A lead screw drives a carriage through a brass nut. This part hangs from the carriage plate and holds the nut. Measurements are from the screw's axis.

- Carriage plate: 10 mm acrylic, underside 12.5 mm above the axis. It has a pocket 1 mm deep, 10.6 mm along the screw and 50 mm across. Two 4.2 mm holes go through the pocket's middle line, 16 mm to each side of the axis.
- Nut: flange 22 mm across, with four 3.5 mm holes on a 16 mm circle. A spigot 10.2 mm across stands 1.5 mm proud of the flange toward this part. The screw is 8 mm.
- The nut must be able to shift 0.3 mm any way until it is tightened, so that the screw centres it.
- Thrust: 200 N along the screw, either way.
- Crossbars pass 17 mm below the axis, in a channel 46 mm wide.
- The carriage must come off its nut with hand tools. 50 a year.

I make it a flat plate across the screw, laser-cut from 10 mm acrylic. It is 44 mm wide and ends 15 mm below the axis, which leaves 1 mm at each side of the channel and 2 mm over the crossbars.

Its upper edge reaches 1 mm into the carriage plate's pocket. Two M4 screws from above draw it in, through threads 16 mm deep in that edge, 6 mm from the sides. These threads set the thickness: in a 5 mm plate only 0.5 mm would remain beside them. In bending at the pocket's floor, 200 × 13.5 / (44 × 10² / 6) = 3.7 MPa is modest for acrylic.

The upper edge is milled after the laser, since it sets the bracket square. The last 3 mm are skimmed where a thick sheet would not enter the pocket.

Round the screw, a recess 10.8 mm across and 2 mm deep gives the spigot its 0.3 mm of float. Four 3.2 mm holes take M3 screws with nuts, so nothing is threaded into the face.

The model, in CadQuery:

```python
"""Nut bracket."""

import cadquery as cq

CORNER_R = 3
SEAT_DEPTH = 1  # of the carriage plate's pocket
THRUST_SHEET = 10  # the bracket's thickness
BRACKET_WIDTH = 44
BRACKET_BELOW = 15
CARRIER_SCREW_EDGE = 6  # two M4 screws draw a carrier into its seat
CARRIER_THREAD = 16
CLEAR = {2: 2.4, 3: 3.2, 4: 4.5, 5: 5.5}  # clearance holes
B625 = (5, 8.5, 16, 5)  # bore, inner ring, outside, width
SHIM = (5.1, 8, 1)
SPACER_LENGTH = 6
SCREW_D = 8
NUT_BODY = (10.2, 15)
NUT_SPIGOT = 1.5
NUT_CIRCLE = 16
NUT_FLOAT = 0.3  # each way: the screw centres the nut before its flange is tightened
HUB = B625[3] + SHIM[2] / 2  # the carriage's wheels run level with the screw: their middle to their bearing's face
STAND_OFF = HUB + SHIM[2] + SPACER_LENGTH  # screw's axis to the carriage plate's underside
CARRIER_BORE = SCREW_D + 2 * NUT_FLOAT + 0.2
CARRIER_RECESS = (NUT_BODY[0] + 2 * NUT_FLOAT, NUT_SPIGOT + 0.5)
BRACKET_REACH = STAND_OFF + SEAT_DEPTH  # screw to the carrier's root
NUT_SCREWS = [(NUT_CIRCLE / 2 * i, NUT_CIRCLE / 2 * j) for i, j in ((1, 0), (0, 1), (-1, 0), (0, -1))]
BRACKET_SCREWS = [side * (BRACKET_WIDTH / 2 - CARRIER_SCREW_EDGE) for side in (-1, 1)]


def carrier_blank(width, reach, beyond):
    """A nut's carrier: the screw at the origin, its root at y = reach."""
    return (
        cq.Workplane("XY", origin=(0, -beyond, 0))
        .box(width, reach + beyond, THRUST_SHEET, centered=(True, False, False))
        .faces("<Y")
        .edges("|Z")
        .fillet(CORNER_R / 2)
    )


width = BRACKET_WIDTH
reach = BRACKET_REACH
beyond = BRACKET_BELOW
screws = BRACKET_SCREWS

carrier = (
    carrier_blank(width, reach, beyond)
    .faces(">Z")
    .workplane(origin=(0, 0, 0))
    .cboreHole(CARRIER_BORE, CARRIER_RECESS[0], CARRIER_RECESS[1])  # T8 flange nut
    .pushPoints(NUT_SCREWS)
    .hole(CLEAR[3])
)

threads = (
    cq.Workplane("XZ", origin=(0, reach, THRUST_SHEET / 2))
    .pushPoints([(x, 0) for x in screws])
    .circle(4 / 2)
    .extrude(CARRIER_THREAD)
)  # M4

result = carrier.cut(threads)
```
